Design the outer tube of a battery corkscrew, which the hand grips against up to 2.2 N m of drive torque; 300,000 a year, used indoors, wiped with a damp cloth, and at most 50 mm across. Heights count from the shoulder of the 44.6 mm sleeve below, whose spigot rises 24.5 mm inside the tube, 41.5 mm across, with two barbs at 3 mm that reach 42.4 mm. Inside stands a chassis 39 mm across (40.8 above 156 mm), with a front flat 16.4 mm from the axis (19.25 above 156), a rim 42.6 mm across that starts at 163.9 mm, and a rear slot 1.8 mm wide through its wall (radius 18 to 19.5), open below and ending at 57.5 mm; on the front a rocker of 9.5 × 44.5 mm, centred at 85.5 mm, must pass through and be kept from lifting out by its pins, 11 mm over their ends, whose tops lie 18.6 mm from the axis.

The tube needs a gloss skin, a grip on the chassis and a hole for the rocker, so I mould it in ABS: two slides outside and a core from each end. Each bore has 0.5° of draft and they meet near 57 mm, where the upper one is still 39.3 mm across and clears the chassis. The front flat leans 1 mm over its height to follow the upper core, which keeps its wall at 1.6 mm.

The window is 10 × 45.3 mm. That clears the rocker by 0.25 mm at the sides, yet the 11 mm pins hook behind its edges.

A rear rib 1.6 mm wide and 19 mm long enters the chassis slot. It takes 2.2 N m / 18.9 mm = 116 N on about 25 mm², or 5 MPa.

An inner groove at 3 mm receives the sleeve's barbs. It is shallow enough to strip off the core, but leaves only 1.3 mm of wall there.

The model, in CadQuery:

```python
"""Body."""

import math
import cadquery as cq

DRAFT = 0.5
SLOPE = math.tan(math.radians(DRAFT))
BODY_R, BODY_L, BODY_WALL = 22.5, 163.5, 1.6
FLAT_TOP, FLAT_LOW, STEP_Z, STEP_H, STEP_ROUND = 21.1, 20.1, 58, 4, 0.6
BORE_TOP, WAIST_Z, KEY_W, KEY_L, KEY_R = 20.6, 57, 1.6, 19, 18.2  # two drafted bores meet at the waist
BARB_Z = 3
BARB = 0.3
LOW_BORE = BODY_R - BODY_WALL
ROCKER_Z = 85.5
ROCKER_L = 44.5
ROCKER_W = 9.5
DECK_Y = 13.6
DECK = cq.Plane(origin=(0, -DECK_Y, ROCKER_Z), xDir=(1, 0, 0), normal=(0, -1, 0))


def barb(base, crest):
    """The section of the sleeve's barbs and of their groove: a flank of 45 degrees below, a lead-in above."""
    return [(base, BARB_Z - (crest - base)), (crest, BARB_Z), (crest, BARB_Z + 0.5), (base, BARB_Z + 2)]


def body_bore():
    bore = (
        cq.Workplane("XZ")
        .polyline([
            (0, 0), (LOW_BORE, 0), *barb(LOW_BORE - SLOPE * BARB_Z, LOW_BORE + BARB),
            (LOW_BORE - SLOPE * (WAIST_Z - 5), WAIST_Z - 5),
            (BORE_TOP - SLOPE * (BODY_L - WAIST_Z), WAIST_Z), (BORE_TOP, BODY_L), (0, BODY_L),
        ])
        .close()
        .revolve(360, (0, 0), (0, 1))
    )
    flat = (
        cq.Workplane("YZ")
        .polyline([
            (BODY_WALL - FLAT_TOP, BODY_L), (-BODY_R, BODY_L),
            (-LOW_BORE, WAIST_Z - STEP_H), (BODY_WALL - FLAT_LOW, WAIST_Z),
        ])
        .close()
        .extrude(BODY_R, both=True)
    )
    return bore.cut(flat)


# the flat and the sloped step that ends it
outside = FLAT_LOW - 2 * BODY_R
flat = (
    cq.Workplane("YZ")
    .polyline([(-FLAT_TOP, BODY_L), (outside, BODY_L), (outside, STEP_Z - 2 * STEP_H), (-FLAT_LOW, STEP_Z)])
    .close()
    .extrude(BODY_R, both=True)
)

# key rib
key = (
    cq.Workplane("XY", origin=(0, KEY_R + 1.5, WAIST_Z))
    .rect(KEY_W, 3)
    .workplane(offset=-KEY_L)
    .rect(KEY_W - 2 * SLOPE * KEY_L, 3 - 2 * SLOPE * KEY_L)
    .loft(ruled=True)
)

rocker_opening = (
    cq.Workplane(DECK)
    .rect(ROCKER_W + 0.5, ROCKER_L + 0.8)
    .extrude(BODY_R)
    .edges("|Y")
    .fillet(1.2)
)

body = (
    cq.Workplane("XY")
    .circle(BODY_R)
    .extrude(BODY_L)
    .cut(flat)
    .edges("%ELLIPSE").edges("<Z").fillet(STEP_ROUND)
    .edges(">Z").fillet(0.7)
    .edges("<Z").chamfer(0.2)
    .cut(body_bore())
    .union(key)
    .cut(rocker_opening)
)

result = body
```
